- Closes the mouth of a spring can on a robot arm and takes the thrust of two nested compression springs: 38 kN at most, varying with every stroke.
- Can: flat mouth 336 mm across, with a centring bore 288 mm wide and 7 mm deep, and eight M10 threads on a 312 mm circle.
- Springs, ground square: 274 mm outside with 30 mm wire, and 204 mm outside with 23 mm wire. The inner one's end must sit 6 mm farther out than the outer one's. Both must stay centred.
- A rod guide passes through the middle: body just under 72 mm, flange 110 mm on the outer face, four M6 screws on a 91 mm circle.
- Workshop air, painted surroundings; 400 a year.

This is a thick disc under a ring load, so it is flame-cut from S235 plate. It is circled on the mill from both sides.

The plate is 25 mm thick, with a 5 mm spigot of 287.9 mm for the can. Two stepped nests, 276 and 206 mm across, hold the springs by their outsides with 2 mm of play. Their floors lie 6 and 12 mm deep, which gives the offset asked for.

The deeper nest leaves 18 mm of steel. Half the thrust, 19 kN, acts about 29 mm inside the screws' reaction. That is 0.56 kN m across a diameter, or some 40 MPa on average at 18 mm thickness.

Each M10 screw carries 38 / 8 = 4.8 kN, with its head sunk 11 mm. The guide's M6 threads go right through.

On the arm the springs never push with less than 21 kN, so whoever undoes the eight M10 screws there lets the lid fly. A bare lid would give no hint of that. So an etched aluminium sign, 50 mm high, 76 wide and 1 thick, goes on its outer face, between the guide and the screws: don't undo the eight outer screws until the rod is unpinned from the arm and its eye rests on the guide.

Four round-head grooved pins, 3 x 6 mm, hold the sign and are driven in after painting; glue alone could let go in the rod's grease. Their holes are 7 mm deep, in the face that the springs stretch. Beside so small a hole the stress may treble, to some 3 x 40 = 120 MPa, about half of the steel's yield. Of that, 120 x (38 - 21) / 38 = 54 MPa comes and goes with the stroke, which S235 bears.

CAD program (OpenSCAD, mm):

```openscad
// Balancer lid. z runs out of the can along its axis, from the can's pivot; the can's mouth lies at z = 355.

$fn = 96;
eps = 0.01;

CLEAR = 11;        // M10
COUNTERBORE = 18;  // M10
CAN_MOUTH = 355;
CAN_FRONT = 380;
CAN_SPIGOT = 288;
CAN_SCREWS = circle_of(312, evenly(8, 22.5));
LID_D = 336;
LID_SPIGOT = 5;
LID_CHAMFER = 1;
SPRING_SEAT = CAN_MOUTH - LID_SPIGOT;
GUIDE_BORE = 72;
GUIDE_SCREWS = circle_of(91, evenly(4, 45));
SIGN_PINS = [for (x = [-20, 20], y = [-133, -67]) [x, y]];  // they hold the warning sign, 50 high along x and 76 wide, which reads with +x up
SPRINGS = [274, 204];  // outside diameters of the outer and the inner spring
SPRING_NEST = 6;       // each ground end sits so deep in a recess that centres it
NEST_INNER = 130;

function evenly(count, first = 0) = [for (k = [0 : count - 1]) first + k * 360 / count];
function circle_of(d, angles) = [for (a = angles) d / 2 * [cos(a), sin(a)]];

module lid_profile() {
    bore = GUIDE_BORE / 2;
    spigot = (CAN_SPIGOT - 0.1) / 2;
    rim = LID_D / 2;
    c = LID_CHAMFER;
    polygon([
        [bore, SPRING_SEAT + c], [bore + c, SPRING_SEAT],
        [spigot - c, SPRING_SEAT], [spigot, SPRING_SEAT + c],
        [spigot, CAN_MOUTH], [rim, CAN_MOUTH],
        [rim, CAN_FRONT - c], [rim - c, CAN_FRONT],
        [bore + c, CAN_FRONT], [bore, CAN_FRONT - c]
    ]);
}

module nest_profile(outside, depth) {
    translate([NEST_INNER / 2, SPRING_SEAT - eps])
        square([(outside + 2 - NEST_INNER) / 2, depth + eps]);
}

// A drilled hole with its pointed end, down from z = 0
module drill(d, depth) {
    rotate_extrude()
        polygon([[0, eps], [0, -depth - d / 2 / tan(70)], [d / 2, -depth], [d / 2, eps]]);
}

module counterbore(d, depth) {
    translate([0, 0, -depth])
        cylinder(d = d, h = depth + eps);
}

module at_front(points) {
    for (p = points)
        translate([p[0], p[1], CAN_FRONT])
            children();
}

difference() {
    rotate_extrude($fn = 360)
        difference() {
            lid_profile();
            for (n = [0 : len(SPRINGS) - 1])
                nest_profile(SPRINGS[n], (n + 1) * SPRING_NEST);
        }

    at_front(CAN_SCREWS) {
        drill(CLEAR, 31);
        counterbore(COUNTERBORE, 11);
    }
    at_front(GUIDE_SCREWS) drill(6, 33);
    at_front(SIGN_PINS) drill(3, 7);
}
```
